We need a hard lining for the inside of an iron arm, where the end of a hardened knife would otherwise scrape. There are two in each letter scale, so 4,000 a year, and press tools are ruled out.

Use the knife's edge line as height zero and the bearing's vertical axis as the side datum. The bearing's 8.8 mm head has its top at +3, with a 2 mm chamfer round it, and a 2.85 mm shank rising from it. The arm's lug begins at +3.5, and the arm's milled inner face stands 5.0 mm outboard of the axis. The corner between them is milled to a 2.5 mm radius. The knife's end must meet a smooth face at 4.5 mm.

In use the knife only touches now and then. When the scale is mishandled it can drop 9.6 mm and wander 2.5 mm to either side, and it must not catch on anything on its way back up. The lining is held between head and lug. Dry, no oil.

The gaps leave exactly 0.5 mm both under the lug and against the arm, so one bent strip fills both. I use hard spring steel, laser cut, bent once and blackened. The inside radius is 2 mm, four thicknesses, which hard strip will take without cracking, and the bearing's chamfer leaves room for it.

The downward leg reaches 12 mm below the edge line, past the 9.6 mm drop, so the knife always slides on one smooth face with no step. At 12 mm wide it also covers the 2.5 mm of wander on each side. The arm backs it, so the thin strip needn't resist a knock alone.

The hole is 3.4 mm on a 2.85 mm shank. That play lets the fitter push the leg home against the arm before the bearing is clamped. The corners at both ends are rounded to 1 mm.

CAD program (OpenSCAD, mm):

```openscad
// Thrust plate. Z = 0 is the top of the bearing's head, 3 mm above the knife's edge line; X = 0 is the bearing's axis, with the arm toward +X.

$fn = 96;

SCREW_CLEAR = 3.4;
THRUST_Y = 24.5;
BEARING_Y = 20;
HEAD_Z = 3;
THRUST_W = 12;
THRUST_T = 0.5;
THRUST_R = 2;
THRUST_DOWN = 12; // the load knife can drop 9.6 when the scale is mishandled
PLATE_R = 1;

eps = 0.01;

face = THRUST_Y - BEARING_Y;
bottom = -HEAD_Z - THRUST_DOWN;

// Points of the bend between the strip and its arm, from angle a to angle b
function bend(r, a, b, n = $fn / 4) = [
    for (i = [0 : n])
        let (t = a + (b - a) * i / n)
        [face - THRUST_R + r * cos(t), -THRUST_R + r * sin(t)]
];

module profile() {
    polygon(concat(
        [[-face, 0]],
        bend(THRUST_R, 90, 0),
        [[face, bottom], [face + THRUST_T, bottom]],
        bend(THRUST_R + THRUST_T, 0, 90),
        [[-face, THRUST_T]]
    ));
}

// Waste outside a rounded corner at the origin
module corner(r) {
    difference() {
        translate([-eps, -eps]) square(r + eps);
        translate([r, r]) circle(r);
    }
}

// Hard strip, hung on the load bearing's shank. It lines the arm further down than the knife's point can drop
module plate() {
    difference() {
        rotate([90, 0, 0])
            linear_extrude(THRUST_W, center = true)
                profile();

        for (side = [0, 1]) mirror([0, side, 0]) {
            translate([-face, -THRUST_W / 2, -eps])
                linear_extrude(THRUST_T + 2 * eps)
                    corner(PLATE_R);
            translate([face - eps, -THRUST_W / 2, bottom])
                rotate([90, 0, 90])
                    linear_extrude(THRUST_T + 2 * eps)
                        corner(PLATE_R);
        }

        translate([0, 0, -eps])
            cylinder(h = THRUST_T + 2 * eps, d = SCREW_CLEAR);
    }
}

plate();
```
